500 A of welding current has to leave a turning steel faceplate through two brushes that press upward on its underside. I need the track they run on.

All radii are from the table's axis. The brushes are 50 mm along the track and 32 mm across it, with their middles at 250 mm. Their corners are cut back, so they sweep from 234 to 267 mm. They press with 21 to 30 kPa and slide at up to 0.3 m/s. Their holders reach out to 273 mm, with their tops 8 mm below the track. The plate has screw holes that end at 232.5 mm and a large hole that begins at 281.5 mm, chamfers included; leave both open. Eight blind M5 threads wait at 273.5 mm, from 22.5° every 45°. The heads are 8.5 mm across and must not touch a brush. It's dusty, and fitters handle the piece. 60 a year.

Brushes on bare steel would soon run on rust and scale, so the track is copper, left uncoated where current passes on both faces.

The free band is 232.5 to 281.5 mm. I use 233 to 281 mm, so the diameters are 466 and 562 mm. That leaves 0.5 mm to the holes on each side and 1 mm of track inside the brushes. Outside them, the screw heads begin at 269 mm, 2 mm clear of the sweep. They are 5 mm high and pass 3 mm over the brush holders, so they can stand proud and need no countersinks.

It is 5 mm thick, which leaves metal to wear and keeps the ring flat between eight screws. Laser cutting from sheet gives the flat faces directly. The holes are 5.5 mm. Both rims are broken 0.5 mm on the brushes' side, for hands and so that no burr scrapes the brushes; the other side lies against the plate and needs no chamfer, but its rims and holes are deburred flush. A burr left by the laser would cut hands and hold the ring off the plate, where the 500 A must pass.

The model, in OpenSCAD:

```openscad
// Contact ring.

$fn = 96;

CLEAR_M5 = 5.5;  // ISO 273, medium
EDGE_BREAK = 0.5;  // on the cut edges that a hand meets: ground on plate and tube before they are coated; small pieces are tumbled
RING_CIRCLE = 547;
RING_SCREWS = 8;
CONTACT_OD = 562;
CONTACT_ID = 466;
CONTACT_T = 5;
eps = 0.01;

// Places its children evenly on a circle.
module ring(d, count, start = 0) {
    for (k = [0 : count - 1])
        rotate([0, 0, start + 360 * k / count])
            translate([d / 2, 0, 0])
                children();
}

// A ring from z = 0 up, with the rims of its lower face chamfered.
module track(bore, outside, height, edge) {
    rotate_extrude($fn = 720)
        polygon([
            [bore / 2 + edge, 0],
            [outside / 2 - edge, 0],
            [outside / 2, edge],
            [outside / 2, height],
            [bore / 2, height],
            [bore / 2, edge]
        ]);
}

difference() {
    track(CONTACT_ID, CONTACT_OD, CONTACT_T, EDGE_BREAK);
    ring(RING_CIRCLE, RING_SCREWS, 180 / RING_SCREWS)
        translate([0, 0, -eps])
            cylinder(d = CLEAR_M5, h = CONTACT_T + 2 * eps);
}
```
